Needed: the pressure tube of a 40 mm bore air cylinder, closed at the rear, for 1.0 MPa and 6,000 a year, with other lengths to follow. From its open mouth, an M42 × 1 male cover enters 8.5 mm, carrying a 39 × 1.5 mm O-ring on a 40 mm root within the first 2.15 mm; a soft stop ring (40 mm seat, 2.2 mm long, with a 41.1 mm bead 1.2 mm long at its back) rests on the bore's floor at 149.2 mm; an R 1/8 air fitting stands at 156 mm; and the rear face at 164 mm takes four M6 screws on a 26 mm square and a 25 mm centring hole. Switches clamped on the 47 mm outside must sense a magnet in the piston through the wall.

Sensing through the wall rules out magnetic steel, and a closed rear end saves a joint. Boring the cup from bar would waste about 65% of the metal, so I impact extrude it in aluminium, heat treat it to 6061-T6, and then turn, mill, hone and hard anodise it.

The wall is 3.5 mm. The weakest rings under pressure are the thread relief and the gasket seat, 2.3 mm thick, where 1.0 MPa gives 1.0 × 21.2 / 2.3 = 9 MPa.

The mouth has a 42.4 mm gasket seat with a tapered lead. A second taper behind the thread leads the piston seal into the bore. A 41.2 mm undercut at the floor holds the stop ring.

The port ends in a 5 mm duct to a 14 mm central recess, so air reaches the middle of the piston. Wrench flats 44 mm across cover only the last 14 mm. They begin 0.8 mm behind the bore's floor and so don't thin the pressure wall.

The model, in build123d:

```python
"""Tube cover. Tube and rear cover in one piece; z = 0 is its mouth."""

import math
from build123d import *

BORE, STROKE, TUBE_D = 40, 120, 47
TRAVEL = STROKE + 0.5  # from bumper to bumper: the stroke is sold as +1.4/0, so none may come out short
BODY_L, COVER_L = 62 + STROKE, 18
TUBE_L = BODY_L - COVER_L
FLATS_AF, REAR_FLATS_L = 44, 14
EDGE, SMALL_EDGE = 0.5, 0.2
BOSS_D, BOSS_H, BOSS_PLAY = 25, 2, 0.06  # centring boss on the rear face
BOLT_D, BOLT_CORE, BOLT_SQUARE = 6, 5, 26  # four M6 in the rear face
BOLT_DEPTH, BOLT_DRILLED = 10, 11.6
PORT_D = 9.73
PORT_CORE = 8.6
PORT_THREAD_L, PORT_MOUTH_D = 9.9, 11  # chamfered all round on the curved tube; 7.4 of full thread lie between chamfer and tap's lead
REAR_PORT_Z = TUBE_L - 8
REAR_PORT_DEPTH = 11.5
REAR_DUCT_D = 5
JOINT_D = 42
JOINT_PITCH = 1
JOINT_L = 8.5
MOUTH_D, MOUTH_L, MOUTH_LEAD_D, MOUTH_LEAD = 42.4, 2.5, 43.2, 0.7  # seat of the gasket
JOINT_RELIEF_W, BORE_LEAD_L = 1.6, 1.4
REAR_RECESS_D = 14
REAR_RECESS_L = 10
BUMPER_A_L = 4
BUMPER_A_PROUD = 1.5
BUMPER_A_Z = COVER_L + JOINT_L + BUMPER_A_PROUD - BUMPER_A_L
BUMPER_B_L = 2.2
BUMPER_B_UNDERCUT_D = 41.2
BUMPER_B_BEAD_L = 1.3
PISTON_L = 16.5
PISTON_HOME = BUMPER_A_Z + BUMPER_A_L + TRAVEL  # the piston's front face when retracted, from the male cover's front face, COVER_L ahead of the tube's mouth
BORE_L = PISTON_HOME + PISTON_L + BUMPER_B_L - COVER_L


def tan(degrees):
    return math.tan(math.radians(degrees))


def point_length(d):
    """Length of a twist drill's point."""
    return d / 2 / tan(59)


def half_section(*corners):
    """Sketch to revolve about z, from corners given as (diameter, z)."""
    with BuildSketch(Plane.XZ) as sketch:
        Polygon(*[(d / 2, z) for d, z in corners], align=None)
    return sketch.sketch


def groove(inner_d, outer_d, z, width):
    """Half section of a plain ring or groove."""
    return half_section((inner_d, z), (outer_d, z), (outer_d, z + width), (inner_d, z + width))


def tapped_hole(d, depth, core, drilled, mouth, flat=False):
    """The room of a countersunk blind thread, from z = 0 down."""
    bottom = -drilled if flat else -drilled - point_length(core)
    with BuildPart() as hole:
        revolve(half_section((0, 0), (mouth, 0), (d, (d - mouth) / 2), (d, -depth), (core, -depth), (core, -drilled), (0, bottom)), Axis.Z)
    return hole.part


def bolt_hole():
    return tapped_hole(BOLT_D, BOLT_DEPTH, BOLT_CORE, BOLT_DRILLED, BOLT_D + EDGE)


def port(depth):
    return tapped_hole(PORT_D, PORT_THREAD_L, PORT_CORE, depth, PORT_MOUTH_D, flat=True)


def port_plane(z):
    return Plane(origin=(0, TUBE_D / 2, z), x_dir=(1, 0, 0), z_dir=(0, 1, 0))


def square(side):
    """Corners of a square pattern of holes."""
    return [(x * side / 2, y * side / 2) for x, y in ((1, 1), (-1, 1), (-1, -1), (1, -1))]


def wrench_flats(across, d, z):
    """Sketch of what two flats take off a round piece."""
    with BuildSketch(Plane.XY.offset(z)) as sketch:
        with GridLocations(across + d, 0, 2, 1):
            Rectangle(d, d)
    return sketch.sketch


boss_d, recess_end = BOSS_D - BOSS_PLAY, BORE_L + REAR_RECESS_L
relief_end = JOINT_L + JOINT_RELIEF_W
with BuildPart() as tube:
    revolve(half_section(
        (0, 0), (TUBE_D - 2 * SMALL_EDGE, 0), (TUBE_D, SMALL_EDGE), (TUBE_D, TUBE_L - EDGE), (TUBE_D - 2 * EDGE, TUBE_L),
        (boss_d, TUBE_L), (boss_d, TUBE_L + BOSS_H - EDGE), (boss_d - 2 * EDGE, TUBE_L + BOSS_H), (0, TUBE_L + BOSS_H)), Axis.Z)
    # Gasket seat, thread, lead-in for the piston seal, bore and air recess
    revolve(half_section(
        (0, 0), (MOUTH_LEAD_D, 0), (MOUTH_D, MOUTH_LEAD), (MOUTH_D, MOUTH_L), (JOINT_D, MOUTH_L),
        (JOINT_D, relief_end), (JOINT_D - JOINT_PITCH, relief_end), (BORE, relief_end + BORE_LEAD_L), (BORE, BORE_L),
        (REAR_RECESS_D, BORE_L), (REAR_RECESS_D, recess_end), (0, recess_end + point_length(REAR_RECESS_D))), Axis.Z, mode=Mode.SUBTRACT)
    revolve(groove(JOINT_D, MOUTH_D, JOINT_L, JOINT_RELIEF_W), Axis.Z, mode=Mode.SUBTRACT)
    revolve(groove(BORE, BUMPER_B_UNDERCUT_D, BORE_L - BUMPER_B_BEAD_L, BUMPER_B_BEAD_L), Axis.Z, mode=Mode.SUBTRACT)
    extrude(wrench_flats(FLATS_AF, TUBE_D, TUBE_L), -REAR_FLATS_L, mode=Mode.SUBTRACT)
    with Locations(port_plane(REAR_PORT_Z)):
        add(port(REAR_PORT_DEPTH), mode=Mode.SUBTRACT)
        Hole(REAR_DUCT_D / 2, TUBE_D / 2)
    with Locations(Plane.XY.offset(TUBE_L)), Locations(*square(BOLT_SQUARE)):
        add(bolt_hole(), mode=Mode.SUBTRACT)

result = tube.part
```
